The upper end of a robot's bell-shaped skirt hangs on a plate fixed to the central column. The column is a steel tube 40 mm square with 4 mm corners; its axis is the datum. The skirt's flat top rests on the plate and has four 5.5 mm holes at x ±85, y ±85 mm, for M5 studs that come from above and also carry the waist covers. The middle of this top is open, 236 mm from side to side and 120 mm from front to back. Together these shells weigh about 5 kg.

Cable looms climb along the column's front and back, 35 to 45 mm from its axis, and must pass with their plugs already fitted; the largest plug is about 30 × 12 mm. Inside the skirt there is room for about 310 × 290 mm with well-rounded corners. The plate can't be reached from below once the skirt is on. One per robot, 120 a year.

50 N of shells is a small load, so the shape follows the column, the studs and the cables. I choose 3 mm S235 because it welds directly to the steel column, and laser cutting makes every opening in one go.

The middle hole is 41 mm square with 3 mm corners, because the plate has to slide along the tube to its place before welding. Ordinary cold-formed tube may measure 40.5 mm, with corners as sharp as 3.2 mm, and a close hole of 40.2 mm would jam on it by 0.3 mm. A jig centres the plate, and the weld bridges the gap, which is 0.5 mm a side on a tube of exactly 40 mm. In front and behind are windows 56 mm square, which let looms through with plugs on. The skirt's top covers their outer 26 mm, so 56 × 30 mm stays clear, enough for the largest plug. A strip 9.5 mm wide stays between each window and the column's hole. Two more windows, 60 × 100 mm, lie at the sides.

Nobody can hold a nut under the plate later, so M5 weld nuts sit on its underside; the four holes are 7 mm for their pilots. The outline is 270 × 240 mm with 70 mm corners. It clears the skirt's round wall and still leaves almost 30 mm of steel outside each nut's centre.

The part in build123d (millimetres):

```python
"""Waist plate."""

from build123d import *

WAIST_SCREW = 85
TUBE = 40
TUBE_CORNER = 4
WAIST_PLATE = (270, 240, 70)
WAIST_T = 3
WELD_NUT = {5: (10, 4, 7), 8: (14, 6.5, 10.5)}  # DIN 929: across flats, height, hole for its pilot
CUT = Mode.SUBTRACT


def corners(x, y, at=(0, 0)):
    return [(at[0] + i * x, at[1] + j * y) for j in (-1, 1) for i in (-1, 1)]


def holes(places, d):
    with Locations(places):
        Circle(d / 2, mode=CUT)


WAIST_SCREWS = corners(WAIST_SCREW, WAIST_SCREW)

with BuildPart() as part:
    with BuildSketch():
        RectangleRounded(*WAIST_PLATE)
        RectangleRounded(TUBE + 1, TUBE + 1, TUBE_CORNER - 1, mode=CUT)  # slides over a tube that measures 40.5, with 3.2 corners
        with GridLocations(160, 0, 2, 1):
            RectangleRounded(60, 100, 20, mode=CUT)
        with GridLocations(0, 116, 1, 2):
            RectangleRounded(56, 56, 12, mode=CUT)  # the looms run up outside the column, with their plugs on
        holes(WAIST_SCREWS, WELD_NUT[5][2])
    extrude(amount=WAIST_T)

result = part.part
```
